Please design the piece that holds a gearmotor and lines it up with its wheel bearings inside a rover's end plate. Distances run from the motor's face toward the wheel. Angles run anticlockwise as seen from the wheel, with 90 degrees up.

The motor has a 7 mm pilot, turned to 6.96 mm, 2.5 mm long, and two M3 threads 17 mm apart, at 0 and 180 degrees, 6 mm deep; nothing else supports it. The nose of the wheel's hub, 9.9 mm across, turns from 2 mm on. A circlip 16 mm across turns between 3.3 and 4.3 mm. At 4.3 mm the first bearing's outer ring, 19 mm across, must be stopped, and a 24 mm bearing housing, turned to 23.97 mm, begins, which plugs in from outside. Two radial M3 screws at 11 mm, at 60 and 120 degrees, hold it. The end plate's inner face is at 18.5 mm, with a 24.2 mm hole and three 3.4 mm holes on a 38 mm circle, at 15, 195 and 285 degrees.

The torque is 0.8 N m. The coupling is stiff sideways, so motor and bearings should agree within 0.05 mm. Ten a year.

Alignment decides the process. A cup turned from 6061 lets the pilot bore and the 24 mm housing bore be cut in one chucking, so they share an axis. The motor's face sets the motor's tilt, so it is cut with the cup held true on the housing bore, square within 0.02 mm across its 26 mm; between the bearings, 11 mm on, that is under 0.01 mm. With half the play of each fit, 0.02 and 0.015 mm, motor and housing agree within 0.045 mm at the drawn sizes. Bores cut to H7 could be 0.015 and 0.021 mm over size; half of that adds 0.018 mm and misses the 0.05 mm. So each cup is bored to its own motor and housing, with no more than the drawn plays of 0.04 and 0.03 mm.

The floor is 1.6 mm thick, which leaves 0.4 mm to the turning hub. On it, the motor's screw heads would end only 0.05 mm from the circlip, so they are sunk in pockets with 1.3 mm of metal under them; a 1.65 mm button head then ends 0.35 mm short of the clip. Above the floor a 17.4 mm room gives the clip 0.7 mm all round, and its edge at 4.3 mm is the step that stops the bearing's outer ring.

The barrel is 26 mm outside, a 1 mm wall round the housing. At the end plate it grows to a 28 mm flange, 4.3 mm thick, with three milled ears tapped M3. The three screws are not evenly spaced, and their common centre lies 6.3 mm off the axis. About it, torque puts 800 N mm x 20 mm / 963 mm² = 17 N on each of the two opposite screws, and 11 N on the third. Ears weigh less than a full disc. Two 3.2 mm cross holes pass the housing's screws.

CAD program (CadQuery, mm):

```python
"""Motor mount."""

from math import cos, hypot, radians, sin
import cadquery as cq

SHEET = 1.52
M3 = 3
M3_CLEAR = 3.4
PILOT_D = 7
FACE_HOLES = 17
BEARING_W = 5
BEARING_GAP = 3.5
PAIR_L = 2 * BEARING_W + BEARING_GAP
HOUSING_D = 24
HOUSING_WALL = 1
HOUSING_PROUD = 0.3  # its chamfer stands clear of the end plate
FELT_T = 1.5
HOUSING_L = PAIR_L + FELT_T + HOUSING_WALL
HOUSING_SCREW_ANGLES, HOUSING_SCREW_HOLE = (60, 120), 3.2  # two cross screws, between the bearings
MOUNT_D, MOUNT_FLOOR, MOUNT_ROOM_D, MOUNT_ROOM_L = 26, 1.6, 17.4, 2.7
MOUNT_FLANGE_D, MOUNT_FLANGE_T, EAR_W, EAR_ROOT_R = 28, 4.3, 7.5, 3.5
HEAD_POCKET_D, HEAD_SEAT, LEAD_IN = 6.35, 1.3, 0.3  # the motor screws' heads are sunk clear of the turning circlip
MOUNT_CIRCLE, MOUNT_ANGLES = 38, (15, 195, 285)
MOUNT_STEP, MOUNT_BORE_L = MOUNT_FLOOR + MOUNT_ROOM_L, HOUSING_L - SHEET - HOUSING_PROUD
MOUNT_L = MOUNT_STEP + MOUNT_BORE_L
SIGNS = (-1, 1)
MOUNT_SCREWS = [(MOUNT_CIRCLE / 2 * cos(radians(a)), MOUNT_CIRCLE / 2 * sin(radians(a))) for a in MOUNT_ANGLES]
FACE_SCREWS = [(s * FACE_HOLES / 2, 0) for s in SIGNS]


def mount_flange():
    base = cq.Workplane("XY", origin=(0, 0, MOUNT_L - MOUNT_FLANGE_T))
    flange = base.circle(MOUNT_FLANGE_D / 2).extrude(MOUNT_FLANGE_T)
    ear = base.center(MOUNT_CIRCLE / 4, 0).slot2D(MOUNT_CIRCLE / 2 + EAR_W, EAR_W).extrude(MOUNT_FLANGE_T)
    for angle in MOUNT_ANGLES:
        flange = flange.union(ear.rotate((0, 0, 0), (0, 0, 1), angle))
    return (
        flange.edges("|Z")
        .filter(lambda e: hypot(e.Center().x, e.Center().y) < MOUNT_CIRCLE / 2)
        .fillet(EAR_ROOT_R)
    )


bore = (
    cq.Workplane("XZ")
    .polyline([
        (0, 0), (PILOT_D / 2 + LEAD_IN, 0), (PILOT_D / 2, LEAD_IN), (PILOT_D / 2, MOUNT_FLOOR), (MOUNT_ROOM_D / 2, MOUNT_FLOOR), (MOUNT_ROOM_D / 2, MOUNT_STEP),
        (HOUSING_D / 2, MOUNT_STEP), (HOUSING_D / 2, MOUNT_L - LEAD_IN), (HOUSING_D / 2 + LEAD_IN, MOUNT_L), (0, MOUNT_L)])
    .close()
    .revolve(360, (0, 0, 0), (0, 1, 0))
)

mount = (
    cq.Workplane("XY")
    .circle(MOUNT_D / 2)
    .extrude(MOUNT_L)
    .faces("<Z")
    .chamfer(LEAD_IN)
    .union(mount_flange())
    .cut(bore)
)
mount = (
    mount.copyWorkplane(cq.Workplane("XY", origin=(0, 0, MOUNT_STEP)))
    .pushPoints(FACE_SCREWS)
    .cboreHole(M3_CLEAR, HEAD_POCKET_D, MOUNT_STEP - HEAD_SEAT)
)
mount = (
    mount.copyWorkplane(cq.Workplane("XY", origin=(0, 0, MOUNT_L)))
    .pushPoints(MOUNT_SCREWS)
    .hole(M3, MOUNT_FLANGE_T)
)

# the housing's cross screws
cross_hole = (
    cq.Workplane("YZ", origin=(0, 0, MOUNT_STEP + PAIR_L / 2))
    .circle(HOUSING_SCREW_HOLE / 2)
    .extrude(MOUNT_D / 2)
)
for angle in HOUSING_SCREW_ANGLES:
    mount = mount.cut(cross_hole.rotate((0, 0, 0), (0, 0, 1), angle))

result = mount
```
